We need the foot bearing for the lift rack of a radial drill. It stands low on the column, carries the rack and turns with it as the arm swings, endlessly and by hand.

Heights are from its underside, which rests on a bronze ring, 116 mm inside and 134.5 mm outside. The pedestal's rim lies 1 mm lower. The column is ground to 114.95 mm.

The rack is a bar 28 mm wide and 12 mm thick, its back 57.6 mm from the column's axis. Its shoulder stands on this part at 18 mm. From there a tenon, 19.6 mm wide and 5 mm thick, flush with the rack's back, reaches down to 1.5 mm below the underside and turns the ring too. It has an M4 thread at 9 mm.

The rack presses down with 2400 N. At the bottom of its travel the arm's sleeve lands on the top face. Grease is renewed monthly, and iron dust is about. Quantity: 200 a year.

The collar has to pass 2400 N from a narrow rack into a full ring. I turn it from C45 tube, 136 mm outside so that it covers the bronze ring, and 18 mm high to meet the rack's shoulder.

The bore is 115 mm, which gives 0.05 mm of play on the column. A slot 20 mm wide runs through the full height from the bore and takes the tenon with 0.2 mm at each side. It ends 62.6 mm from the axis, so about 5 mm of wall closes the ring behind it. The shoulder bears on roughly 150 mm² of the top face: 2400 / 150 = 16 MPa, which steel takes easily.

A countersunk M4 screw through that wall holds the tenon, its head sunk in the rim. For grease, a groove 3 mm wide and 1 mm deep runs round the bore at half height. A nipple feeds it from a small flat on the rim, 50 degrees from the rack and so clear of it.

The part in CadQuery (millimetres):

```python
"""Collar. Carries the rack's foot on the thrust ring, and turns with both."""

from math import cos, radians, sin
import cadquery as cq

CLEAR = {3: 3.4, 4: 4.5, 5: 5.5, 6: 6.6, 8: 9, 10: 11, 12: 13.5}  # ISO 273, medium
COLUMN_D = 115
NIPPLE_ANGLE = 40
COLLAR_D = 136
COLLAR_H = 18
COLLAR_FLAT_R, COLLAR_FLAT_D, GREASE_GROOVE_W, GREASE_GROOVE_DEPTH = COLLAR_D / 2 - 0.3, 12, 3, 1
LIFT_RACK_Y = 57.6
TENON_W = 20
TENON_T = 5
COLLAR_SCREW_Z = -COLLAR_H / 2


def polar(r, angle, z):
    return (r * cos(radians(angle)), r * sin(radians(angle)), z)


COLLAR_SCREW, COLLAR_NIPPLE = (0, COLLAR_D / 2, COLLAR_H + COLLAR_SCREW_Z), polar(COLLAR_FLAT_R, NIPPLE_ANGLE, COLLAR_H / 2)
NIPPLE_WAY = polar(1, NIPPLE_ANGLE, 0)

r, bore_r = COLLAR_D / 2, COLUMN_D / 2

groove = (
    cq.Workplane("XZ")
    .moveTo(bore_r + GREASE_GROOVE_DEPTH / 2, COLLAR_H / 2)
    .rect(GREASE_GROOVE_DEPTH, GREASE_GROOVE_W)
    .revolve(360, (0, 0), (0, 1))
)
mortise = (
    cq.Workplane("XY")
    .box(TENON_W, LIFT_RACK_Y + TENON_T - (bore_r - 2), COLLAR_H, centered=(True, False, False))
    .translate((0, bore_r - 2, 0))
)
collar = (
    cq.Workplane("XZ")
    .polyline([(bore_r, 0.5), (bore_r + 0.5, 0), (r, 0), (r, COLLAR_H - 1), (r - 1, COLLAR_H), (bore_r + 0.5, COLLAR_H), (bore_r, COLLAR_H - 0.5)])
    .close()
    .revolve(360, (0, 0), (0, 1))
    .cut(groove)
    .cut(mortise)
)

# Clearance and seat for an ISO 10642 screw.
collar = collar.copyWorkplane(cq.Workplane("ZX", origin=COLLAR_SCREW)).cskHole(CLEAR[4], 2 * 1.12 * 4, 90, depth=6)

nipple = cq.Workplane(cq.Plane(origin=COLLAR_NIPPLE, xDir=(0, 0, 1), normal=NIPPLE_WAY))
collar = collar.copyWorkplane(nipple).circle(COLLAR_FLAT_D / 2).cutBlind(1)
collar = collar.copyWorkplane(nipple).hole(6, 12)

result = collar
```
